On the right side of a sewing head, the thread take-up's eye flies up and down 2,500 times a minute. We want a guard that keeps sleeves and hair off it, but leaves the thread in view and easy to lay in from below.

Measure from the edge where the arm's flat top meets its right wall. With its own width, the eye sweeps from 3 to 27 mm out from the wall, and from 7 to 78 mm below the top. It moves in a plane 5 mm thick. Two M4 threads in the arm's top lie on the middle of that plane, 13 and 29 mm in from the edge. A thread guide stands on the wall 96 mm below the top; stay above it.

A sleeve may brush the guard's free end with 10 N. 300 a year.

The eye needs a cover over its top and outer side, with front, rear and bottom open for the thread. A single bent strip gives that.

It is 1.5 mm steel sheet, 19 mm wide, laser-cut, bent and powder coated. The strip overlaps the eye's 5 mm plane by 7 mm on each side. One end lies flat on the arm's top under two M4 screws. From there it rises a little, slopes down over the eye's highest point and drops straight past its outer side.

The upright part leaves at least 6 mm to the eye, and the slope about 5 mm. The free end is 82 mm below the arm's top, so it covers the lowest point of the sweep and stays above the thread guide. Square corners there can scratch a hand or catch a sleeve, so both are rounded to a 5 mm radius, and all edges are deburred before the guard is coated.

A 10 N brush at that end bends the strip with 10 × 83 = 830 N·mm at the outer screw hole, its weakest section. On 5.4 mm³ that is 153 MPa. The sheet, DC01, mostly yields at about 200 MPa, but the softest of its grade does at 140 MPa. Its faces may then give a little beside the hole, but the strip folds only at 1.5 × 5.4 × 140 = 1,134 N·mm, so it holds.

The part in CadQuery (millimetres):

```python
"""Take-up guard. The brief's edge is at x = 51, z = 280: x runs out from the arm's right wall, y to the rear and z up. The eye's plane is y = 21 to 26."""

import cadquery as cq

CLEAR = {3: 3.4, 4: 4.5, 5: 5.5, 6: 6.6, 8: 9}
ARM_TOP = 280
COVER_T = 1.5
GUARD, GUARD_Y = [(14, ARM_TOP + COVER_T / 2), (48, ARM_TOP + COVER_T / 2), (62, 287), (85, 272), (85, 198)], (14, 33)  # it arches over the take-up's eye
GUARD_SCREWS = [(x, sum(GUARD_Y) / 2) for x in (22, 38)]


def folded(path, t, start, end, radius=None):
    """A sheet from y = start to end, bent along its centre line in (x, z), with one inside radius."""
    radius, points = radius or t, [cq.Vector(*p) for p in path]
    ways = [(b - a).normalized() for a, b in zip(points, points[1:])]
    sides = {1: [], -1: []}
    bends = {radius: [], radius + t: []}
    for k, point in enumerate(points):
        before, after = ways[max(k - 1, 0)], ways[min(k, len(ways) - 1)]
        out = cq.Vector(0, 0, 1).cross(before + after) * (t / 2 / (1 + before.dot(after)))
        for side, corners in sides.items():
            corner = point + out * side
            corners.append((corner.x, corner.y))
            if 0 < k < len(points) - 1:
                turn = before.cross(after).z * side
                bends[radius if turn > 0 else radius + t].append((corner.x, (start + end) / 2, corner.y))

    sheet = (
        cq.Workplane("XZ", origin=(0, start, 0))
        .polyline(sides[1] + sides[-1][::-1])
        .close()
        .extrude(start - end)
    )
    for r, spots in bends.items():
        edges = [sheet.edges("|Y").edges(cq.selectors.NearestToPointSelector(spot)).val() for spot in spots]
        sheet = sheet.newObject(edges).fillet(r)
    return sheet


guard = folded(GUARD, COVER_T, *GUARD_Y)
guard = guard.faces("<Z").edges("|X").fillet(5)  # the free end's corners, which sleeves and hands brush; all edges are deburred before coating
guard = (
    guard.copyWorkplane(cq.Workplane("XY", origin=(0, 0, ARM_TOP + COVER_T)))
    .pushPoints(GUARD_SCREWS)
    .hole(CLEAR[4], COVER_T)
)

result = guard
```
